- Holds the forward camera of a racing quadcopter, upright between two horizontal plates.
- Datum: the lens axis, 19.5 mm above the lower plate's upper face.
- Both plates are 1.5 mm thick. Posts of 37 mm, held to 0.02, keep them apart, and screws draw them onto the posts.
- Each plate has two slots, 1.6 x 9.4 mm with round ends, centred 9 mm either side of the axis.
- The posts are 5 mm across, centred 21.5 mm either side of the axis.
- Camera board: 32 mm square, M2 holes on a 28 mm square, standing 1.6 mm behind. Its lens holder has a base 22 mm tall that comes forward through this part.
- The picture must not shake, and no extra fasteners may hold this part to the plates.
- One per craft, 3,000 a year.

A loose camera plate would blur the picture, so the deck screws have to clamp it. I make it 37.05 mm between its shoulders, 0.05 more than the posts. With both heights held to 0.02 mm, at least 0.01 mm of nip is left as made. That is tight work for a routed plate, but it saves brackets and screws.

It is 1.5 mm phenolic laminate, which suits the 1.6 mm slots. Two tabs 8 mm wide at each end locate it, with 0.4 mm chamfers to find the slots. A round relief of 0.8 mm radius on each side of every tab removes the corner that the cutter would leave, so the shoulders seat flat.

The width of 37.5 mm leaves 0.25 mm to each post. A 23 mm hole clears the 22 mm lens base, and four 2.2 mm holes take the camera screws. A slot of 28.5 x 5.5 mm crosses the lens hole.

The model, in build123d:

```python
"""Nose plate. Lies flat, with the lens's axis at the origin."""

from build123d import *

CORNERS = {"front right": (-1, -1), "front left": (1, -1), "rear left": (1, 1), "rear right": (-1, 1)}
LEG_L = 30
ARM_T = 3
PLATE_T = 1.5
POST_L = 37
ARM_Z = LEG_L
DECK_Z = ARM_Z + ARM_T
BAY_Z = DECK_Z + PLATE_T
M2_HOLE = 2.2
CUT_R = 0.8  # inside corners that the router leaves
TAB_X = 9
TAB_W = 8
TAB_LEAD = 0.4
NOSE_NIP = 0.05  # the nose plate stands higher than the posts, so that the front deck screws clamp it
NOSE_W, NOSE_H = 37.5, POST_L + NOSE_NIP
LENS_Z, LENS_HOLE, EAR_SPAN, EAR_W = 54, 23, 28.5, 5.5
NOSE_MIDDLE = BAY_Z + POST_L / 2 - LENS_Z  # from the lens's axis
CAMERA_PITCH = 28  # M2 holes of the 32 mm board camera
CAMERA_HOLES = [(sx * CAMERA_PITCH / 2, sy * CAMERA_PITCH / 2) for sx, sy in CORNERS.values()]

with BuildPart() as plate:
    with BuildSketch() as outline:
        with Locations((0, NOSE_MIDDLE)):
            Rectangle(NOSE_W, NOSE_H)
            with GridLocations(2 * TAB_X, 0, 2, 1):
                Rectangle(TAB_W, POST_L + 2 * PLATE_T)
                with GridLocations(TAB_W + 2 * CUT_R, NOSE_H, 2, 2):
                    Circle(CUT_R, mode=Mode.SUBTRACT)  # reliefs let the shoulders seat
        levels = outline.vertices().group_by(Axis.Y)
        chamfer(levels[0] + levels[-1], TAB_LEAD)
    extrude(amount=PLATE_T)
    with BuildSketch():
        Circle(LENS_HOLE / 2)
        SlotOverall(EAR_SPAN, EAR_W)
    extrude(amount=PLATE_T, mode=Mode.SUBTRACT)
    with Locations(*CAMERA_HOLES):
        Hole(M2_HOLE / 2)

result = plate.part
```
